An aerial on each side of a drone's nose must lean 32° outward, fold by hand through 70° and keep its place against 6 N mm of wind. The holder turns on a screw shoulder 2.5 mm in diameter and 2.5 long, between the casing and a screw head 4.5 across and 1.3 high, in a round recess 9 mm wide; a hard O-ring of 3 x 1.5 mm goes between holder and casing and has to be squeezed to 1.1 mm. On the casing, a 90° lug 1.6 high, starting 3.35 mm from the axis, is there to stop the swing, and the aerial is a 3.4 mm stalk whose lead carries a small connector that passes a 2.7 mm hole. With two per craft, 10,000 are needed each year.

At 10,000 a year a small injection mould suits this shape, and polycarbonate survives a knock on the aerial.

The hub is 8.4 mm across. Its O-ring seat is 0.9 mm deep, and the hub stands 0.2 mm off the casing, which squeezes the ring to the required 1.1 mm. The ring presses a 1.4 mm web against the screw head. With about 40 N and a friction of 0.28, at mean radii of 2.25 and 1.8 mm, that holds about 45 N mm against the wind's 6. A 160° gap in the hub's rim around the 90° lug leaves 70° of swing.

The sleeve leans 32° and is 6 mm thick, so 1.25 mm of wall surrounds its 3.5 mm bore. The last 5.9 mm of the bore take the glued stalk, and below that it narrows to 2.7 mm for the connector. The mould opens along the hub's axis and cannot form this slanted bore, so it is drilled in a jig. A 1.2 mm slit runs along the sleeve's outer side.

The model, in FreeCAD:

```python
"""Antenna holder. The hub turns about z; the sleeve leans toward +x."""

import FreeCAD as App
import Part
from FreeCAD import Vector
from math import cos, radians, sin, tan

HUB_D = 8.4
HUB_T = 3.1
SLEEVE_D = 6
SLEEVE_L = 10.3
STALK_D = 3.5
STALK_FROM = 4.4
SLEEVE_SLIT = 1.2
SPLAY = 32
FOLD = 35
SHOULDER, SHOULDER_HEAD, HUB_PLAY = (2.5, 2.5), (4.5, 1.3), 0.2  # the pivot screw tightens on its insert, and the hub turns on its shoulder
HUB_WEB, WELL_R = SHOULDER[1] - HUB_PLAY, SHOULDER_HEAD[0] / 2 + 0.1
RING_SEAT = (6.5, 0.9)
LEAD_BORE = 2.7  # it passes the antenna lead's U.FL plug
STOP_R, STOP_HALF, STOP_H = 3.1, 45, 1.6  # a lug on the canopy, in a gap of the hub


def outline(corners, y=0):
    """An upright face through corners (x, z)."""
    points = [Vector(x, y, z) for x, z in corners]
    return Part.Face(Part.makePolygon(points + points[:1]))


def prism(corners, amount):
    """An outline extruded by amount to both sides of the XZ plane."""
    return outline(corners, -amount).extrude(Vector(0, 2 * amount, 0))


def turned(corners):
    """A section (radius, z) revolved about the z axis."""
    return outline(corners).revolve(Vector(0, 0, 0), Vector(0, 0, 1), 360)


def hub_sector(half, r0, r1, height):
    """A sector on the side of the hub that faces away from the sleeve."""
    sector = Part.makeCylinder(r1, height, Vector(0, 0, 0), Vector(0, 0, 1), 2 * half)
    sector.rotate(Vector(0, 0, 0), Vector(0, 0, 1), 180 - half)
    return sector.cut(Part.makeCylinder(r0, height))


c, s = cos(radians(SPLAY)), sin(radians(SPLAY))
SLEEVE = App.Placement(Vector(0, 0, HUB_T), App.Rotation(Vector(0, 1, 0), Vector(-s, 0, c), Vector(c, 0, s), "ZXY")).toMatrix()

bore_r = (SHOULDER[0] + HUB_PLAY) / 2
p = Part.makeCylinder(HUB_D / 2, HUB_T)
p = p.fuse(Part.makeCylinder(SLEEVE_D / 2, SLEEVE_L).transformed(SLEEVE)).removeSplitter()
p = p.cut(prism([(0, HUB_T), (1.2, HUB_T + 5), (-5, HUB_T + 5), (-5, HUB_T)], HUB_D))

web = Part.makeCylinder(HUB_D / 2, 8).common(
    prism([(0, HUB_T - 1), (5, HUB_T - 1), (5, HUB_T + 5 * tan(radians(SPLAY))), (0, HUB_T)], SLEEVE_D / 2 - 0.02)
)
p = p.fuse(web).removeSplitter()

# the slit along the sleeve's outer side
slit = Part.makeBox(SLEEVE_SLIT, SLEEVE_D, SLEEVE_L, Vector(-SLEEVE_SLIT / 2, 1, 1.5))
p = p.cut(slit.transformed(SLEEVE))

r, point = LEAD_BORE / 2, (STALK_D - LEAD_BORE) / 2 / tan(radians(59))
bore = turned([(0, 1.5 - r / tan(radians(59))), (r, 1.5), (r, STALK_FROM - point), (STALK_D / 2, STALK_FROM), (STALK_D / 2, SLEEVE_L), (0, SLEEVE_L)])
p = p.cut(bore.transformed(SLEEVE))

p = p.cut(turned([(0, 0), (RING_SEAT[0] / 2, 0), (RING_SEAT[0] / 2, RING_SEAT[1]), (bore_r, RING_SEAT[1]), (bore_r, HUB_WEB), (WELL_R, HUB_WEB), (WELL_R + 0.1, 10), (0, 10)]))
p = p.cut(hub_sector(STOP_HALF + FOLD, STOP_R, HUB_D, STOP_H))

result = p.removeSplitter()
Part.show(result)
```
